Each arm of a folding drone hinges on one of these. Datum: x outward from the pivot, z from the middle between two body plates, whose inner faces are at z ±22. Their tips are 34 mm wide and end at x -4.5 above and x -13 below.

The 5 mm pivot pin lies level at z -4. The arm's two ears measure 19.7 mm over their outer faces. Its flat back, 5.5 mm from the pin, must stop against the bracket with the arm 5° up, and again after folding down 90°. A 2.5 mm safety hole crosses the ears 10.5 mm above the pin, square to the arm, and the bracket needs one in line with it when the arm is up.

Behind the ears a lock slides 9 mm along x. It is 19.6 mm wide and 10 mm high, centred at z 2.5, with ribs 22.8 mm across and 3.9 mm high. Over its rear 18 mm the body is only 10 mm wide, and the ribs stop 6 mm short of the end, which reaches x -54 when drawn. A spring and an M3 stop screw on its axis need something to bear on.

Thrust gives 49 N m, with about 4 kN on the pin. Make 1,200 a year, light.

I mill it from 7075-T6 as two 6 mm cheeks with a 20 mm channel between them, and hard anodise it because the pin and the lock rub on it. The pin bears with 4 kN on 2 × 6 × 5 mm, or 67 MPa.

The noses end 5.5 mm from the pin in front and below, so the same arm face stops on them in both positions. That leaves 3 mm of metal in front of the hole. Above, the nose reaches z 10: a higher stop means less pull on the pin.

Six M3 threads go into each plate face, in three rows. Between the rows the cheeks are cut into windows, leaving an 11 mm rail along the middle. Grooves 4 mm high and 1.5 mm deep in that rail guide the lock's ribs. A 6 mm bridge joins the cheeks behind x -54. It takes the spring, passes the stop screw and ends the lock's travel.

The model, in build123d:

```python
"""Hinge bracket."""

from math import cos, radians, sin, tan
from build123d import *

PITCH = {2.5: 0.45, 3: 0.5}
CORE = {2.5: 2.05, 3: 2.5}
CLEAR = {2.5: 2.7, 3: 3.2}
TAP_DEPTH = 7.5  # of the blind M3 holes
LEAD_IN = 0.4
CORNER_R = 2  # milled inside corners
BODY_GAP = 44
PIVOT_Z = -4
RISE = 5
STOP = 5.5  # from the pivot to both stop faces
BRACKET_WIDTH, CHEEK = 32, 6
CHANNEL = BRACKET_WIDTH - 2 * CHEEK
BRACKET_BACK, UPPER_FRONT, LOWER_FRONT = -54, -5, -13
NOSE_TOP, NOSE_R, NOSE_TOP_R = 10, 6, 1
PILLAR, ROW_PITCH = 7, 21
TOP_ROWS = [BRACKET_BACK + PILLAR / 2 + k * ROW_PITCH for k in range(3)]
BOTTOM_ROWS = [*TOP_ROWS[:2], LOWER_FRONT - PILLAR / 2]
ROW_Y = (BRACKET_WIDTH - CHEEK) / 2
RAIL_TOP, RAIL_BOTTOM, WINDOW_RIM = 7.5, -3.5, 1.5
EDGE_BREAK = 0.4  # round the cheeks and their windows
FORK_LEAD_IN, FORK_RUN_OUT, FORK_CUTTER_R = 0.7, -8.5, 3  # inside the noses: it lets the ears in and clears their roots
PIN_D = 5
SAFETY_D, SAFETY_Z = 2.5, 10.5
BRIDGE_FRONT, BRIDGE_BACK, CHANNEL_R = BRACKET_BACK, BRACKET_BACK - 6, 5
GROOVE, GROOVE_DEPTH, GROOVE_CUTTER = 4, 1.5, 10  # guides the lock, greased
GROOVE_END = BRIDGE_FRONT + GROOVE_CUTTER / 2 + 0.5
LOCK_Z = 2.5
LOCK_HEIGHT = 10
LOCK_LOW, LOCK_HIGH = LOCK_Z - LOCK_HEIGHT / 2, LOCK_Z + LOCK_HEIGHT / 2
LOW, HIGH = (Align.CENTER, Align.CENTER, Align.MIN), (Align.CENTER, Align.CENTER, Align.MAX)


def turned(x, y, angle):
    return x * cos(radians(angle)) - y * sin(radians(angle)), x * sin(radians(angle)) + y * cos(radians(angle))


def near(sketch, *points):
    """The sketch's corners at these points."""
    return [sketch.vertices().sort_by_distance((*p, 0))[0] for p in points]


def tapped(size, depth=TAP_DEPTH):
    """A blind tapped hole, drilled three pitches deeper."""
    Hole(size / 2, depth)
    Hole(CORE[size] / 2, depth + 3 * PITCH[size])


def about_pivot(x, z):
    """A point of the raised arm, in the bracket's coordinates."""
    u, v = turned(x, z, RISE)
    return u, v + PIVOT_Z


def fork_path():
    """The line that the lead-in inside each nose follows: down the stop face, round the nose and back under it."""
    out = STOP + FORK_CUTTER_R
    with BuildLine() as path:
        FilletPolyline(about_pivot(out, NOSE_TOP - PIVOT_Z + FORK_CUTTER_R), about_pivot(out, -out), about_pivot(FORK_RUN_OUT, -out), radius=NOSE_R + FORK_CUTTER_R)
    return path.wire()


top, slope, reach = BODY_GAP / 2, tan(radians(RISE)), STOP / cos(radians(RISE))
nose_top = (reach - (NOSE_TOP - PIVOT_Z) * slope, NOSE_TOP)
nose_bottom = about_pivot(STOP, -STOP)
throat = (LOWER_FRONT, PIVOT_Z - reach + LOWER_FRONT * slope)
step = (UPPER_FRONT, NOSE_TOP)
bridge = [(BRACKET_BACK, LOCK_HIGH), (BRIDGE_BACK, LOCK_HIGH), (BRIDGE_BACK, LOCK_LOW), (BRACKET_BACK, LOCK_LOW)]
fork = fork_path()
with BuildPart() as bracket:
    with BuildSketch(Plane.XZ) as side:
        Polygon((BRACKET_BACK, -top), (LOWER_FRONT, -top), throat, nose_bottom, nose_top, step, (UPPER_FRONT, top), (BRACKET_BACK, top), *bridge, align=None)
        fillet(near(side, throat, step, bridge[0], bridge[-1]), CORNER_R)
        fillet(near(side, nose_bottom), NOSE_R)
        fillet(near(side, nose_top), NOSE_TOP_R)
        for rows, low, high in ((TOP_ROWS, RAIL_TOP, top - WINDOW_RIM), (BOTTOM_ROWS, WINDOW_RIM - top, RAIL_BOTTOM)):
            for back, front in zip(rows, rows[1:]):
                with Locations(((back + front) / 2, (low + high) / 2)):
                    RectangleRounded(front - back - PILLAR, high - low, CORNER_R, mode=Mode.SUBTRACT)
    extrude(amount=BRACKET_WIDTH / 2, both=True)
    chamfer(bracket.faces().filter_by(Plane.XZ).edges(), EDGE_BREAK)
    with Locations(Plane.XZ):
        with Locations(about_pivot(0, 0)):
            Hole(PIN_D / 2)
        with Locations(about_pivot(0, SAFETY_Z)):
            Hole(SAFETY_D / 2)
    mouths = bracket.edges().filter_by(GeomType.CIRCLE).filter_by(lambda e: abs(e.radius - PIN_D / 2) < 0.01).group_by(Axis.Y)
    chamfer(mouths[-1], LEAD_IN)
    # The channel between the cheeks leaves a bridge at the back, which takes the spring and the stop screw.
    with BuildSketch():
        with Locations((BRIDGE_FRONT, 0)):
            RectangleRounded(-2 * BRIDGE_FRONT, CHANNEL, CHANNEL_R, align=(Align.MIN, Align.CENTER))
    extrude(amount=top, both=True, mode=Mode.SUBTRACT)
    with Locations((0, 0, LOCK_HIGH)):
        Box(-2 * BRIDGE_BACK, CHANNEL, BODY_GAP, align=LOW, mode=Mode.SUBTRACT)
    with Locations((0, 0, LOCK_LOW)):
        Box(-2 * BRIDGE_BACK, CHANNEL, BODY_GAP, align=HIGH, mode=Mode.SUBTRACT)
    for way in (-1, 1):
        with BuildSketch(Plane.XZ.offset(way * CHANNEL / 2)):
            SlotArc(fork, 2 * (FORK_CUTTER_R + FORK_LEAD_IN))
        extrude(amount=2 * FORK_LEAD_IN, dir=(0, -way, 0), taper=45, mode=Mode.SUBTRACT)
    with BuildSketch(Plane.XY.offset(LOCK_Z)):
        RectangleRounded(GROOVE_CUTTER - 2 * GROOVE_END, CHANNEL + 2 * GROOVE_DEPTH, GROOVE_CUTTER / 2)
    extrude(amount=GROOVE / 2, both=True, mode=Mode.SUBTRACT)
    with Locations(Plane((BRIDGE_BACK, 0, LOCK_Z), z_dir=(-1, 0, 0))):
        CounterSinkHole(CLEAR[3] / 2, CLEAR[3] / 2 + LEAD_IN, counter_sink_angle=90)
    for rows, way in ((TOP_ROWS, 1), (BOTTOM_ROWS, -1)):
        with Locations(*[Plane((x, y, way * top), z_dir=(0, 0, way)) for x in rows for y in (-ROW_Y, ROW_Y)]):
            tapped(3)

result = bracket.part
```
